This spring shuts the hook jaw of a basin wrench on a nut, and shuts it again behind each corner when the tool is swung back.

Measure from the hook's pivot axis, and along it from the inner face of one ear.

- It surrounds a hub 11 mm across. Along the axis there is 6.85 mm between the ear and the hook's web.
- On one side, a fixed wall stands 7.6 mm from the axis. It has a 2 mm hole, 2.5 mm deep and square to the wall, 1.2 mm from the ear and 3.3 mm off the pivot toward the hook's tail. From 3.6 mm off the ear, the wall is cut back to 10.5 mm from the axis, so that the hook's tail can swing in.
- The web has a 1.5 mm hole, 2.5 mm deep, parallel to the axis and 7.1 mm from it. With the hook shut, it lies a quarter turn from the wall, on the tail's side. Opening swings it 90° toward the wall.
- Torque: at least 70 N mm shut, at most 220 N mm fully open.
- Damp, with a little oil.
- 50,000 a year.

The hook turns through 90° with little room round its hub, so a torsion spring coiled on the hub fits best. I use music wire, EN 10270-1 DH, 1.1 mm thick, coiled and zinc coated.

The mean diameter is 14 mm, with 4.7 turns. The rate is 206,000 × 1.1⁴ / (64 × 14 × 4.72) = 71 N mm per radian. Fitted with 65° of wind-up, it gives 81 N mm shut and 193 N mm at 90° open. The wire then sees 32 × 193 / (π × 1.1³), about 1480 MPa, roughly two thirds of its strength.

It is coiled left-handed, so opening the hook winds it tighter, the direction that suits a coiled spring. The inside then shrinks to about 12.2 mm and still clears the 11 mm hub. Its length grows to about 6.6 mm, within the 6.85 mm.

One end bends outward into the wall's hole. The other bends along the axis into the web's hole. Neither needs a clip. The outward end's straight foot is 1.5 mm long, so it reaches 2.2 mm past the wall's face and leaves 0.3 mm free in its hole. A 2 mm foot would reach 2.7 mm, 0.2 mm more than the hole is deep.

The model, in CadQuery:

```python
"""Jaw spring, as fitted with the hook shut.

The origin is on the pivot axis, 0.8 mm from the ear, with Z toward the web; the wall is toward -X, the hook's tail toward -Y.
"""

from math import atan2, degrees, hypot
import cadquery as cq

WIRE_D = 1.1
WIRE_BEND_R = 1.3
COIL_R = 7
COIL_PITCH = 1.11
COILS = 4.75
LEG_L = 2
FOOT_L = 1.5  # ends 0.3 mm short of the bottom of the wall's hole
TANG_L = 1.5
COIL_TURNS = COILS - degrees(atan2(WIRE_BEND_R, COIL_R)) / 360
FOOT_TIP = cq.Vector(-COIL_R - WIRE_BEND_R - FOOT_L, -LEG_L - WIRE_BEND_R, 0)
TANG_TIP = cq.Vector(0, -hypot(COIL_R, WIRE_BEND_R), COIL_TURNS * COIL_PITCH + WIRE_BEND_R + TANG_L)

foot_end = FOOT_TIP + cq.Vector(FOOT_L, 0, 0)
leg_start = cq.Vector(-COIL_R, -LEG_L, 0)
foot = cq.Edge.makeLine(FOOT_TIP, foot_end)
foot_bend = cq.Edge.makeTangentArc(foot_end, cq.Vector(1, 0, 0), leg_start)
leg = cq.Edge.makeLine(leg_start, cq.Vector(-COIL_R, 0, 0))

coil = (
    cq.Wire.makeHelix(COIL_PITCH, COIL_TURNS * COIL_PITCH, COIL_R, lefthand=True)
    .rotate(cq.Vector(0, 0, 0), cq.Vector(0, 0, 1), 180)
    .Edges()[0]
)
bend = cq.Edge.makeTangentArc(coil.endPoint(), coil.tangentAt(1), TANG_TIP - cq.Vector(0, 0, TANG_L))
tang = cq.Edge.makeLine(bend.endPoint(), bend.endPoint() + bend.tangentAt(1) * TANG_L)
wire = cq.Wire.assembleEdges([foot, foot_bend, leg, coil, bend, tang])

result = (
    cq.Workplane("YZ", origin=FOOT_TIP.toTuple())
    .circle(WIRE_D / 2)
    .sweep(wire, isFrenet=True, transition="transformed")
)
```
